- Closes a plug-in battery module, 370×62×40 mm, and forms half its pull handle (75 N).
- From rear (x), mid-height (y) and this part's broad face (z):
- Opposite half: rim at z 16, sloping to 20 over x 358.5–362.5; lip 0.9×1.8 along the inside.
- Screws 2.9×25 arrive from opposite, tips at z 10.5: x 12, 190.5, 335, y ±22, through spacers ending at z 19; also x 398, y −2.7.
- Seven 26.2 mm cells, tops at z 4, under 3 mm foam. End straps at x 51, y 14 and x 119.5, y −14 need stops.
- Heat sink: x 58–101, y −14, top z 3; needs a good share of the air entering at the rear.
- Bay key: lower edge, 2.3 high, 5.5 deep, 192 long from rear.
- Shield at x 340, fingers at x 352.5; latch foot 3.4×7 at x 343.6, y 16.25, hook and tab in front.
- Labels 66×44 and 56×27.5.
- V-0; 30,000 a year.

PC-ABS V0, injection moulded with 2 mm walls, gives bosses, vents and handle in one piece. Slides form the finger windows in the narrow walls.

Six bosses, 6.2 mm across with 2.4 mm pilots, rise to the spacers at z 19 and give the screws 8.5 mm of hold, point included. Each is tied to its side wall by two 1.2 mm ribs, since it stands 17 mm tall.

The key's rebate is cut from the lower edge and the wall steps inward with it. Its mouth is rounded by 3 mm.

Two ribs stand 0.8 mm off the end straps and stop the cells from sliding. The one at x 50 is 16 mm wide and as deep as the rim, so it also turns part of the first cell's air toward the sink. Five slots, each 9 mm wide, let air in at the rear.

The labels lie in a recess 0.3 mm deep, so their edges do not catch in the bay.

CAD program (CadQuery, mm):

```python
"""Cover. Drawn as its mirror image, with the broad face on z = 0 and the inside toward +z, as the brief counts z.

The last line mirrors it to its true hand, so the finished part lies from z = 0 down to z = -20.
"""

from math import cos, radians, tan
import cadquery as cq

LENGTH, HEIGHT, THICK, WALL, EDGE_R = 370, 62, 40, 2, 0.6
MID, TOP = THICK / 2, HEIGHT / 2
DRAFT, RIB_DRAFT, RIB = 1, 0.5, 1.2
SEAM, SEAM_GAP, JOG = 24, 0.2, (358.5, 362.5)  # the seam jogs to the middle before the hook
COVER_DEPTH = THICK - SEAM - SEAM_GAP
LIP = 0.9
LIP_H = 1.8
LIP_PLAY = 0.1
LIPS = [((8, 316), 0.5), ((322, 338), LIP_PLAY)]  # with their end play; the short one aligns the halves
KEY_L, KEY_H, KEY_R = 192, 2.5, 3  # rebate that passes the bay's key
KEY_DEPTH = 6
RECESS_X, RECESS_H, RECESS_DEPTH = (4, 344), 47, 0.3
LEDGE_X, LEDGE_L = range(55, 320, 52), 4  # ribs that stiffen the walls
VENT = 9
VENT_FOOT = 3
REAR_VENTS = 5
VENT_PITCH = 10.6
FRONT_VENTS, FRONT_BARS = ((-27.5, -16), (-9, 1.5), (18.8, 27.5)), (-15, -10, 2.3)
BAR_RIB = (5, 1.4)  # behind each bar between vents
HANDLE_Y, LEG_H, LEG_T, GUSSET = -2, 6.6, 3, 3.4
BAR_X, BAR_W, BAR_LIP, BAR_BEVEL, BAR_R = 397, 10, 1.4, 2.5, 3
HANDLE_END = BAR_X + BAR_W / 2
DIMPLE_D, DIMPLE_DEPTH, DIMPLE_Z = 4, 0.2, 9
PILOT_D = 2.4
BOSS_D = 6.2
TIE_H = 13.5
TIE_PITCH = 4.2
SCREW_X, SCREW_Y = (12, 190.5, 335), 22
BOARD_SCREWS = [(x, side * SCREW_Y) for x in SCREW_X for side in (-1, 1)]
BAR_SCREW = (BAR_X + 1, HANDLE_Y - BAR_LIP / 2)  # toward the side of the bar that a pull would open
BOARD_T = 2
BOARD_Z = 6
DECK = BOARD_Z + BOARD_T
SPACER_H = 13  # the holder's tubes and the connector's ears, between board and cover bosses
CELL_L = 65.2
CELL_X = (84, 152.5, 228.5, 297)
ROW_Y = 14
PACK_ENDS = [(CELL_X[0] - CELL_L / 2, ROW_Y), (CELL_X[1] - CELL_L / 2, -ROW_Y)]  # both face the rear
LINK_T = 0.35
BAFFLES, BAFFLE_PLAY = ((7, 16, COVER_DEPTH), (0, 8, 8)), 0.8  # in the cover, at the string's ends: offset, width, depth
FINGER_X = 352.5
FINGER_PITCH = 16.25
FINGER_PAIR = 22
WINDOW_L = 12.5
WINDOW_W = 5.5
SHIELD_X = 340
SHIELD_T = 0.3
SHIELD_PLAY = 0.15
STOP_L, STOP_H, STOP_LEAD = 3.5, 7, 1.2  # the shield's stops
LATCH_W = 16
LATCH_PLAY = 0.3
HOOK_X = (363.2, 367)
ARM_Y = 27.2
ARM_R = 0.8
LATCH_SWING = 8.5
HOOK_ROOM = 1.5
FOOT_X = 343.6
FOOT_T = 3.4
FOOT_H = 7
FOOT_PLAY = 0.15
FOOT_LEAD = 0.8
ROOT_X = FOOT_X + FOOT_T / 2 + ARM_R
KNOB_Y = 12.8
KNOB_H = 7.5
KNOB_W = 19
STOP_Y = ARM_Y - (ARM_Y - KNOB_Y + KNOB_H / 2) / cos(radians(LATCH_SWING)) - (LENGTH - ROOT_X) * tan(radians(LATCH_SWING))
LABEL_R = 2.5


def mean(pair):
    return sum(pair) / 2


def span(pair):
    return pair[1] - pair[0]


def cored(section, mouth, floor):
    """A drafted hollow: it has the sketch's size at z = mouth and narrows down to z = floor."""
    return section.extrude(mouth - floor, taper=RIB_DRAFT).mirror("XY").translate((0, 0, mouth))


def ribs(places, length, width, top):
    """Drafted ribs that stand on the inside of the broad wall and end at z = top."""
    return (
        cq.Workplane("XY", origin=(0, 0, WALL))
        .pushPoints(places)
        .rect(length, width)
        .extrude(top - WALL, taper=RIB_DRAFT)
    )


def beyond_seam():
    """All that lies past the rim of the cover."""
    return (
        cq.Workplane("XZ", origin=(0, 2 * HEIGHT, 0))
        .polyline([(-LENGTH, COVER_DEPTH), (JOG[0], COVER_DEPTH), (JOG[1], MID), (2 * LENGTH, MID),
                   (2 * LENGTH, 2 * THICK), (-LENGTH, 2 * THICK)])
        .close()
        .extrude(4 * HEIGHT)
    )


def case_form(inset=0):
    """The drafted outside of the cover; with an inset, its hollow."""
    slope = tan(radians(DRAFT))
    front_slope = tan(radians(-RIB_DRAFT if inset else RIB_DRAFT))
    low, high = (inset - COVER_DEPTH) * slope, (THICK - COVER_DEPTH) * slope
    side, end = TOP - inset, LENGTH - inset
    across = (
        cq.Workplane("YZ", origin=(-LENGTH, 0, 0))
        .polyline([(-side - low, inset), (side + low, inset), (side + high, THICK), (-side - high, THICK)])
        .close()
        .extrude(3 * LENGTH)
    )
    form = (
        cq.Workplane("XZ", origin=(0, HEIGHT, 0))
        .polyline([(inset - low, inset), (end + (MID - inset) * front_slope, inset),
                   (end + (MID - THICK) * front_slope, THICK), (inset - high, THICK)])
        .close()
        .extrude(2 * HEIGHT)
        .intersect(across)
        .faces("<Z").edges("not >X").fillet(EDGE_R)
    )
    key_y = -TOP + KEY_H + inset
    step = cq.Sketch().push([(0, key_y - HEIGHT / 2)]).rect(2 * (KEY_L + inset), HEIGHT).reset()
    if not inset:
        step = (
            step.push([(0, key_y)])
            .rect(2 * KEY_R, 2 * KEY_R)
            .reset()
            .clean()
            .push([(KEY_R, key_y + KEY_R)])
            .circle(KEY_R, mode="s")
            .reset()
        )
    return form.cut(cq.Workplane("XY").placeSketch(step).extrude(KEY_DEPTH + inset, taper=DRAFT))


def shield_stop():
    """A rib whose chamfer leads the shield's edge in."""
    return (
        cq.Workplane("XY")
        .center(STOP_L / 2, 0)
        .rect(STOP_L, RIB)
        .extrude(STOP_H, taper=RIB_DRAFT)
        .faces(">Z").edges("<X").chamfer(STOP_LEAD)
    )


cover = case_form().cut(case_form(WALL))
rib_room = case_form(WALL / 2)  # ribs on the narrow walls end halfway into them

# handle leg and bar
upper, lower = HANDLE_Y + LEG_H / 2, HANDLE_Y - LEG_H / 2
leg = (
    cq.Workplane("XY")
    .polyline([(LENGTH - 1, lower - GUSSET - 1), (LENGTH + GUSSET, lower), (BAR_X, lower), (BAR_X, upper),
               (LENGTH + GUSSET, upper), (LENGTH - 1, upper + GUSSET + 1)])
    .close()
    .extrude(LEG_T)
)
rear = BAR_X - BAR_W / 2
bar = (
    cq.Workplane("XY")
    .polyline([(rear, lower - BAR_LIP), (HANDLE_END - 1, lower - BAR_LIP), (HANDLE_END, lower + 1),
               (HANDLE_END, upper - BAR_LIP), (HANDLE_END - BAR_BEVEL, upper), (rear + 1, upper)])
    .close()
    .extrude(MID, taper=RIB_DRAFT)
)
blend_section = (  # blend from leg to bar
    cq.Sketch()
    .push([((BAR_R + 1.5) / 2, -BAR_R / 2)])
    .rect(BAR_R + 1.5, BAR_R)
    .reset()
    .circle(BAR_R, mode="s")
)
blend = (
    cq.Workplane("XZ", origin=(rear - BAR_R, upper - 0.1, LEG_T + BAR_R))
    .placeSketch(blend_section)
    .extrude(LEG_H - 0.2)
)
cover = cover.union(leg).union(bar).union(blend)

# finger windows in the broad wall and in both narrow walls
cover = cover.cut(
    cq.Workplane("XY").center(FINGER_X, 0).rarray(1, FINGER_PITCH, 1, 4).box(WINDOW_L, WINDOW_W, 4 * WALL)
)
cover = cover.cut(
    cq.Workplane("XY", origin=(FINGER_X, 0, MID - FINGER_PAIR / 2)).box(WINDOW_L, 2 * HEIGHT, WINDOW_W)
)

# vents, tab opening and hook window, all open to the seam
for vent in FRONT_VENTS:
    section = cq.Workplane("XY").center(LENGTH, mean(vent)).rect(3 * WALL, span(vent))
    cover = cover.cut(cored(section, MID, VENT_FOOT))
cover = cover.union(ribs([(LENGTH - WALL / 2 - BAR_RIB[0] / 2, y) for y in FRONT_BARS], *BAR_RIB, MID))
opening_y = (STOP_Y, KNOB_Y + KNOB_H / 2 + LATCH_PLAY)
opening = cq.Workplane("XY").center(LENGTH, mean(opening_y)).rect(3 * WALL, span(opening_y))
cover = cover.cut(cored(opening, MID, MID - KNOB_W / 2 - LATCH_PLAY))
window_x = (HOOK_X[0] - LATCH_PLAY, HOOK_X[1] + HOOK_ROOM)
window = cq.Workplane("XY").center(mean(window_x), TOP).rect(span(window_x), 3 * WALL)
cover = cover.cut(cored(window, MID, MID - LATCH_W / 2 - LATCH_PLAY))
cover = cover.cut(beyond_seam())
ledges = [(x, side * (TOP - WALL / 2 - LEDGE_L / 2)) for x in LEDGE_X for side in (-1, 1)]
cover = cover.union(ribs(ledges, RIB, LEDGE_L, BOARD_Z).intersect(rib_room))

# staggered stops on both sides of the shield
for side in (-1, 1):
    cover = cover.union(
        shield_stop()
        .rotate((0, 0, 0), (0, 0, 1), 180)
        .translate((SHIELD_X - SHIELD_PLAY, side * FINGER_PITCH / 2, WALL))
    )
for y in (0, -FINGER_PITCH):
    cover = cover.union(shield_stop().translate((SHIELD_X + SHIELD_T + SHIELD_PLAY, y, WALL)))

# pocket for the latch's foot
pocket, rim = (FOOT_T + 2 * FOOT_PLAY, FOOT_H + 2 * FOOT_PLAY), MID - LATCH_W / 2 - FOOT_PLAY
foot = cq.Workplane("XY").center(FOOT_X, FINGER_PITCH).rect(*pocket)
socket = ribs([(FOOT_X, FINGER_PITCH)], pocket[0] + 2 * RIB, pocket[1] + 2 * RIB, rim).cut(cored(foot, MID, WALL))
mouth_edges = socket.faces(">Z").val().innerWires()[0].Edges()
cover = cover.union(socket.newObject(mouth_edges).chamfer(FOOT_LEAD / 2))

for lip, play in LIPS:
    cover = cover.cut(
        cq.Workplane("XY", origin=(mean(lip), 0, COVER_DEPTH))
        .rarray(1, HEIGHT - 2 * WALL, 1, 2)
        .box(span(lip) + 2 * play, 2 * (LIP + LIP_PLAY), 2 * LIP_H)
    )
vents = cq.Workplane("XY").rarray(1, VENT_PITCH, 1, REAR_VENTS).rect(3 * WALL, VENT)
cover = cover.cut(cored(vents, COVER_DEPTH, VENT_FOOT))
rear_bars = [(WALL / 2 + BAR_RIB[0] / 2, (i + 1 - REAR_VENTS / 2) * VENT_PITCH) for i in range(REAR_VENTS - 1)]
cover = cover.union(ribs(rear_bars, *BAR_RIB, COVER_DEPTH))

# stops for the end cells; the first also turns the air from cell 1 into the sink
for (x, y), (offset, width, depth) in zip(PACK_ENDS, BAFFLES):
    cover = cover.union(ribs([(x - LINK_T - BAFFLE_PLAY - RIB / 2, y - offset)], RIB, width, depth))

# bosses, each tied to its wall by two ribs
cover = cover.union(
    cq.Workplane("XY", origin=(0, 0, WALL))
    .pushPoints(BOARD_SCREWS)
    .circle(BOSS_D / 2)
    .extrude(THICK - DECK - SPACER_H - WALL, taper=RIB_DRAFT)
)
tie = TOP - WALL / 2 - SCREW_Y
ties = [(x + dx, y + y / SCREW_Y * tie / 2) for x, y in BOARD_SCREWS for dx in (-TIE_PITCH / 2, TIE_PITCH / 2)]
cover = cover.union(ribs(ties, RIB, tie, TIE_H).intersect(rib_room))
pilots = cq.Workplane("XY").pushPoints([*BOARD_SCREWS, BAR_SCREW]).circle(PILOT_D / 2)
cover = cover.cut(cored(pilots, MID, WALL))

# label recess
cover = cover.cut(
    cq.Workplane("XY")
    .center(mean(RECESS_X), 0)
    .rect(span(RECESS_X), RECESS_H)
    .extrude(RECESS_DEPTH)
    .edges("|Z").fillet(LABEL_R)
)
cover = cover.cut(
    cq.Workplane("XZ", origin=(BAR_X, upper + DIMPLE_DEPTH, DIMPLE_Z))
    .circle(DIMPLE_D / 2)
    .extrude(2 * DIMPLE_DEPTH)
)

result = cq.Workplane(obj=cover.mirror("XY").val().fix())
```
